A vacuum gripper hangs from a robot's wrist on this piece, which also brings it the suction. From the gripper's seat upward: the seat is a recess Ø80 × 2 with six M4 threads on Ø68 (first at 30°), a Ø4 dowel on Ø68 at 0° standing 5 mm proud, and an O-ring of 50 mm bore; a hose elbow with an M20 × 1.5 thread enters from the side at height 48 and 235°; at height 122 is the shoulder of an adapter, with a plug Ø37.96 × 14, four radial M5 threads 7.5 mm below the shoulder at 45°, 135° and so on, and a Ø4 dowel on Ø47 at 180°, also 5 mm proud. Cartons bend it with about 30 N m, the vacuum reaches 0.7 bar, the gripper should come off by the upper screws alone, and 200 a year are needed.

One turned piece can be both arm and duct. I take 6061-T6 bar, Ø56 outside with a Ø44 bore that opens straight into the gripper. A 5 mm web closes the bore below the adapter's plug, so the upper joint needs no seal.

The 6 mm wall gives the hose elbow four turns of thread. Beside that hole 30 N m causes less than 5 MPa on the net section and, with a notch factor of 3, less than 15 MPa at the hole's edge. 6061-T6 yields at about 240 MPa, so the wall is set by the thread and not by strength.

The elbow's flat Ø23 collar can't seal on the round tube, for it stands off by 2.5 mm at the sides, and a parallel thread leaks by itself. A flat that deep would leave only 3.5 mm of wall for the thread, so the tube stays round and I set the elbow's thread in silicone liquid gasket, which cures for a day before the first suction.

The foot is Ø79.96 × 10 and drops into the gripper's recess. Its six countersunk M4 screws just clear the tube. The top socket is Ø38 × 15, 1 mm deeper than the plug, so the rim seats on the shoulder. Its four radial screws are countersunk and reached from outside.

The pilots centre both ends. The dowel holes are therefore Ø4.1, with enough play that pin and pilot enter together, and they only fix the angle.

CAD program (FreeCAD, mm):

```python
"""Stem."""

import math
import FreeCAD as App
import Part
from FreeCAD import Vector

FIT = 0.04  # play of a pilot, taken off the spigot
LEAD = 0.5  # lead-in chamfer
REAMED = 0.1  # a pin's hole is drilled so much smaller
CLEARANCE = {3: 3.4, 4: 4.5, 5: 5.5, 6: 6.6, 10: 11, 12: 13.5}
CONE_HEAD = 2.24  # ISO 10642 head over thread diameter
SUNK = 0.4  # countersunk heads lie this far under a round face
ADAPTER_PLUG_D, ADAPTER_PLUG = 38, 14  # the stem slides off this plug with the whole gripper, once four radial screws are out
STEM_D = 56
STEM_BORE = 44
STEM_LENGTH = 122
STEM_TOP = 20
STEM_FOOT_D, STEM_FOOT, STEM_FOOT_PCD = 80, 10, 68
STEM_ANGLES, STEM_FOOT_ANGLES = range(45, 360, 90), range(30, 360, 60)
STEM_PIN, STEM_PIN_DEPTH, STEM_PIN_PCD = 4, 5, 47  # a dowel at each end of the stem
STEM_PIN_PLAY = 0.1  # in the stem: its pilots centre it, and the dowels only clock it
GLAND_Z, GLAND_ANGLE = 48, 235  # where the conduit, a vacuum hose, enters the stem
PLUG_SCREW = 5
STEM_SCREW = 4
ELBOW_M = 20  # x 1.5; the elbow's thread is set in silicone liquid gasket, for its flat collar can't seal on the round tube


def half_section(points):
    """The section of a round piece, from square corners (diameter, z), (diameter, z, chamfer) or (diameter, z, 0, radius)."""
    corners = [Vector(p[0] / 2, 0, p[1]) for p in points]
    edges = []
    first = last = None
    for i, (d, z, *edge) in enumerate(points):
        corner = start = end = corners[i]
        if edge:
            size = edge[-1]
            before = (corners[i - 1] - corner).normalize()
            after = (corners[(i + 1) % len(corners)] - corner).normalize()
            start, end = corner + before * size, corner + after * size
        if last is None:
            first = start
        else:
            edges.append(Part.LineSegment(last, start).toShape())
        if len(edge) == 2:
            middle = corner + (before + after) * (size * (1 - math.sqrt(0.5)))
            edges.append(Part.Arc(start, middle, end).toShape())
        elif edge:
            edges.append(Part.LineSegment(start, end).toShape())
        last = end
    edges.append(Part.LineSegment(last, first).toShape())
    return Part.Face(Part.Wire(edges))


def polar(r, angle):
    return r * math.cos(math.radians(angle)), r * math.sin(math.radians(angle))


def on_circle(pcd, angles, z, facing=1):
    """Places on a bolt circle; each z axis points out of the face, up (1) or down (-1)."""
    turn = App.Rotation(Vector(1, 0, 0), 0 if facing > 0 else 180)
    return [App.Placement(Vector(*polar(pcd / 2, a), z), turn) for a in angles]


def around(d, angles, z):
    """Places on a cylinder; each z axis points outward."""
    outward = App.Rotation(Vector(0, 1, 0), 90)
    return [App.Placement(Vector(*polar(d / 2, a), z), App.Rotation(Vector(0, 0, 1), a) * outward) for a in angles]


def Cutter(*corners):
    """A round hole along -z from its corners (diameter, z)."""
    (d0, z0), (d1, z1) = corners[:2]
    mouth = (d0 + (d0 - d1) / (z0 - z1) * 0.3, z0 + 0.3)  # it starts just above the face
    outline = [Vector(0, 0, mouth[1]), *[Vector(d / 2, 0, z) for d, z in (mouth, *corners[1:])], Vector(0, 0, corners[-1][1])]
    face = Part.Face(Part.makePolygon(outline + outline[:1]))
    return face.revolve(Vector(0, 0, 0), Vector(0, 0, 1), 360)


def PlainHole(d, depth):
    return Cutter((d, 0), (d, -depth))


def PinHole(d, depth):
    """Reamed, over a slightly deeper drilled hole."""
    return Cutter((d, 0), (d, -depth), (d - REAMED, -depth), (d - REAMED, -depth - 1))


def Countersink(m, depth, sunk=SUNK):
    mouth = CONE_HEAD * m + 2 * sunk
    return Cutter((mouth, 0), (CLEARANCE[m], (CLEARANCE[m] - mouth) / 2), (CLEARANCE[m], -depth))


PLUG_SCREW_AT = (ADAPTER_PLUG + 1) / 2  # from the stem's top


def stem_section():
    """Its bore is the duct from hose to gripper; a web closes it under the adapter's plug."""
    floor = STEM_LENGTH - ADAPTER_PLUG - 1
    return [(STEM_BORE, 0, LEAD), (STEM_FOOT_D - FIT, 0, LEAD), (STEM_FOOT_D - FIT, STEM_FOOT, LEAD), (STEM_D, STEM_FOOT, 0, 1), (STEM_D, STEM_LENGTH, LEAD), (ADAPTER_PLUG_D, STEM_LENGTH, LEAD),
            (ADAPTER_PLUG_D, floor), (0, floor), (0, STEM_LENGTH - STEM_TOP), (STEM_BORE, STEM_LENGTH - STEM_TOP)]


def stem_pin_holes():
    return on_circle(STEM_PIN_PCD, [180], STEM_LENGTH) + on_circle(STEM_FOOT_PCD, [0], 0, -1)


def make_stem():
    stem = half_section(stem_section()).revolve(Vector(0, 0, 0), Vector(0, 0, 1), 360)
    holes = []
    for place in around(STEM_D, STEM_ANGLES, STEM_LENGTH - PLUG_SCREW_AT):
        holes.append(Countersink(PLUG_SCREW, (STEM_D - ADAPTER_PLUG_D) / 2 + 1).transformed(place.toMatrix()))
    for place in on_circle(STEM_FOOT_PCD, STEM_FOOT_ANGLES, STEM_FOOT):
        holes.append(Countersink(STEM_SCREW, STEM_FOOT, 0).transformed(place.toMatrix()))
    for place in stem_pin_holes():
        holes.append(PinHole(STEM_PIN + STEM_PIN_PLAY, STEM_PIN_DEPTH + 0.5).transformed(place.toMatrix()))
    for place in around(STEM_D, [GLAND_ANGLE], GLAND_Z):
        holes.append(PlainHole(ELBOW_M, 10).transformed(place.toMatrix()))
    return stem.cut(holes)


result = make_stem()
Part.show(result)
```
